The left side of a quadcopter's nose must close a 20 mm high bay and hold a camera. Heights count from the bay's floor, x forward from the stack's centre, y to the left. Posts of 5 mm stand at (26.2, 10.5) and (68, 16.5). Both plates' edges run through (38.5, 15.3), (49, 15.3), (61, 20.8) and (65, 21.3), then through (74, 20.8) to a prong ending at (90.6, 15.6) below, and through (70, 20.8) to one ending at (84.3, 15.9) above. A socket reaches y = 13.2 at x = 36, in the top 4 mm. The camera's side lies at y = 10. It has two M2 screws 6.2 mm apart, the upper one at x = 76.2, height 11.3, and tilts from 15 to 35 degrees upward. The part sees crashes, vibration and a 50 N thumb at x = 49. 300 a year.

A camera mount that gives way in a crash and calms vibration wants to be soft: TPU, 95 Shore A. It needs no fasteners of its own. Its bores are 4.8 mm, stretched over the 5 mm posts, and it is 20.2 mm high, so the upper plate squeezes it by 0.2 mm.

The wall follows both plates' edges and leans back between their unequal prongs. It is 2 mm thick beside the socket, which it just clears. At the nose, a raised pad meets the camera at y = 10. The upper screw is the pivot, and the lower one slides in an arc slot that starts at 10 degrees. A recess outside takes the screw heads.

Four slanted windows lighten the wall. They and the camera holes run along the mould's pull, so only the post bores need a slide. How far the wall gives under the thumb is to be tested.

CAD program (CadQuery, mm):

```python
"""Left cheek."""

import math

import cadquery as cq

BAY_H = 20
NOSE_POST = (68, 16.5)
FRONT_POST = (26.2, 10.5)
M2_CLEAR = 2.2
FLANK = [(38.5, 15.3), (49, 15.3), (61, 20.8), (65, 21.3)]
TOP_PRONG = [(70, 20.8), (84.3, 15.9)]
MAIN_PRONG = [(74, 20.8), (90.6, 15.6)]
POST_D = 5
MOUNT_H = BAY_H + 0.2  # the top plate squeezes the cheek as it seats on the posts
SLEEVE_BORE = POST_D - 0.2  # stretched over the posts' knurl, which it also keeps from turning
SLEEVE_D = 8
LEAD_IN = 0.5  # at the mouths of the sleeves
CHEEK_WALL = 2
CHEEK_HEEL = [(24.2, 13.8), (30, 17.1)]
CHEEK_WEB = [(30.6, 15), (30.2, 10.5)]  # from the wall to the sleeve
CHEEK_NOSE, CHEEK_SET_BACK = 1.1, 0.9  # its leading edge: how wide, and how far behind the prong's point
CHEEK_INSIDE = [(66.5, 12.2), (64, 14.5), (63, 18.5), (61.5, 18.5)]  # round the nose post
CHEEK_WINDOWS = [
    [(33.6, 13.7), (31.5, 9.6), (34.4, 5), (39, 5)],
    [(41.3, 15.4), (39, 12.5), (42.2, 5), (48.3, 5)],
    [(49.7, 17), (47, 13.2), (50.5, 5.5), (55.7, 5.5)],
    [(57, 17.5), (54, 14), (57.5, 6), (63, 6)],
]
CAMERA_GAP = 20  # DJI O3 camera, 20 wide, on M2 screws
CAMERA_PIVOT = (76.2, 11.3)
TILT_R, TILT_LOW, TILT_SWEEP = 6.2, 10, 88  # with its screws one above the other, the camera looks up by 10 degrees or more
CAMERA_PAD = [(72.6, 14), (75.5, 15.6), (83, 14.6), (84.7, 12.8), (83.9, 7), (80, 3.3), (76, 3), (73, 9.3)]
CAMERA_PAD_ROOT, DRAFT = 16, 1
CAMERA_SEAT_Y = 17.8  # floor of the recess for the screw heads


def cheek_level(z, prong):
    """The cheek's plan where it meets a plate: it follows the plate's edge, out to that plate's prong."""
    shoulder, (x, y) = prong
    nose = [(x - CHEEK_SET_BACK, y + side * CHEEK_NOSE / 2) for side in (1, -1)]
    lining = [(x, y - CHEEK_WALL) for x, y in reversed(FLANK[:2])]
    points = [FRONT_POST, *CHEEK_HEEL, *FLANK, shoulder, *nose, *CHEEK_INSIDE, *lining, *CHEEK_WEB]
    return cq.Wire.makePolygon([cq.Vector(x, y, z) for x, y in reversed(points)], close=True)


def sleeve_bores(body, places, z=0):
    """Bores that grip the posts, with a lead-in at their lower mouths, at height z."""
    return (
        body.copyWorkplane(cq.Workplane("YX", origin=(0, 0, z)))  # looks down, so the bores run up
        .pushPoints([(y, x) for x, y in places])
        .cskHole(SLEEVE_BORE, SLEEVE_BORE + 2 * LEAD_IN, 90)
    )


def tilt_point(r, angle):
    """A point at radius r round the camera's pivot."""
    a = math.radians(angle)
    return (CAMERA_PIVOT[0] + r * math.cos(a), CAMERA_PIVOT[1] + r * math.sin(a))


cheek = cq.Workplane(
    obj=cq.Solid.makeLoft([cheek_level(0, MAIN_PRONG), cheek_level(MOUNT_H, TOP_PRONG)], True)
)
cheek = cheek.union(cq.Workplane("XY").moveTo(*FRONT_POST).circle(SLEEVE_D / 2).extrude(MOUNT_H))

# the pad that grips the camera
pad = (
    cq.Workplane("XZ", origin=(0, CAMERA_PAD_ROOT, 0))
    .polyline(CAMERA_PAD)
    .close()
    .extrude(CAMERA_PAD_ROOT - CAMERA_GAP / 2, taper=DRAFT)
)
cheek = cheek.union(pad)

openings = cq.Workplane("XZ")
for window in CHEEK_WINDOWS:
    openings = openings.polyline(window).close()
# the camera turns on its upper screws, and its lower screws clamp it in the arc
start, end = TILT_LOW - 90, TILT_LOW - 90 + TILT_SWEEP
middle = (start + end) / 2
inner, outer = TILT_R - M2_CLEAR / 2, TILT_R + M2_CLEAR / 2
openings = (
    openings.moveTo(*CAMERA_PIVOT)
    .circle(M2_CLEAR / 2)
    .moveTo(*tilt_point(inner, start))
    .threePointArc(tilt_point(inner, middle), tilt_point(inner, end))
    .tangentArcPoint(tilt_point(outer, end), relative=False)
    .threePointArc(tilt_point(outer, middle), tilt_point(outer, start))
    .tangentArcPoint(tilt_point(inner, start), relative=False)
    .close()
    .extrude(-2 * NOSE_POST[1])
)
cheek = cheek.cut(openings)

seat = (
    cq.Workplane("XZ", origin=(0, CAMERA_SEAT_Y, 0))
    .polyline(CAMERA_PAD)
    .close()
    .extrude(-NOSE_POST[1])
)
cheek = cheek.cut(seat)

result = sleeve_bores(cheek, [FRONT_POST, NOSE_POST])
```
